- Ties down one end of a free cable loop between a robot's frame and its lift, which moves 60 mm. One piece holds the moving end, another the fixed end, so 400 are needed a year.
- Four cables, 4 to 6 mm thick, side by side.
- Datum: the flat face of an aluminium plate 20 mm thick. At the moving end the part hangs under the plate, at the fixed end it stands on top of one.
- At both places the cables run level, with their middles about 30 mm from the datum face.
- The pull is only the cables' weight and stiffness, but it comes with every stroke, and the plugs must not feel it.
- Cables must be replaceable without taking this part off.

The cables pass about 30 mm away from the plate, so the part is a step: one leg on the plate, a web, and a toe at the cables' level. Two opposite bends in 2 mm DC01 make it, and it serves hanging or standing. After bending it is tumbled, so no sharp edge rubs a cable, and zinc-plated.

The toe's outer face lies 27.5 mm from the plate. Cables of 4 to 6 mm rest on it with their middles at 29.5 to 30.5 mm, so they need no kink. Four 4 mm holes at 16 mm pitch take cable ties, which can be cut and renewed in place.

That row sets the width of 64 mm. Two M4 screws, 48 mm apart, hold the leg on the far side of the web, clear of the cables. Leg and toe each reach 26 mm.

CAD program (CadQuery, mm):

```python
"""Cable anchor. The lift's four cables are tied to its toe; one anchor holds each end of their loops."""

import cadquery as cq
from cadquery.selectors import NearestToPointSelector

CLEARANCE = {3: 3.4, 4: 4.5, 5: 5.5, 6: 6.6, 8: 9, 10: 11}
SHEET, BEND_R = 2, 2  # thickness and inner bend radius
TIE_HOLE = 4
ANCHOR_W = 64
ANCHOR_LEG = 26
ANCHOR_DROP = 27.5
ANCHOR_TIE_PITCH = 16
ANCHOR_SCREWS = [(-24, 16), (24, 16)]

half = SHEET / 2
toe = SHEET - ANCHOR_DROP  # upper face of the toe

anchor = (
    cq.Workplane("YZ")
    .polyline([
        (ANCHOR_LEG, 0),
        (-half, 0),
        (-half, toe),
        (-ANCHOR_LEG, toe),
        (-ANCHOR_LEG, -ANCHOR_DROP),
        (half, -ANCHOR_DROP),
        (half, -SHEET),
        (ANCHOR_LEG, -SHEET),
    ])
    .close()
    .extrude(ANCHOR_W / 2, both=True)
    # outside, then inside of the two bends
    .edges(NearestToPointSelector((0, -half, 0)) + NearestToPointSelector((0, half, -ANCHOR_DROP)))
    .fillet(BEND_R + SHEET)
    .edges(NearestToPointSelector((0, half, -SHEET)) + NearestToPointSelector((0, -half, toe)))
    .fillet(BEND_R)
)

anchor = (
    anchor.faces(">Z").workplane(origin=(0, 0, 0))
    .pushPoints(ANCHOR_SCREWS)
    .hole(CLEARANCE[4])
    .faces(">Z").workplane(origin=(0, -ANCHOR_TIE_PITCH, 0))
    .rarray(ANCHOR_TIE_PITCH, 1, 4, 1)
    .hole(TIE_HOLE)
)

result = anchor
```
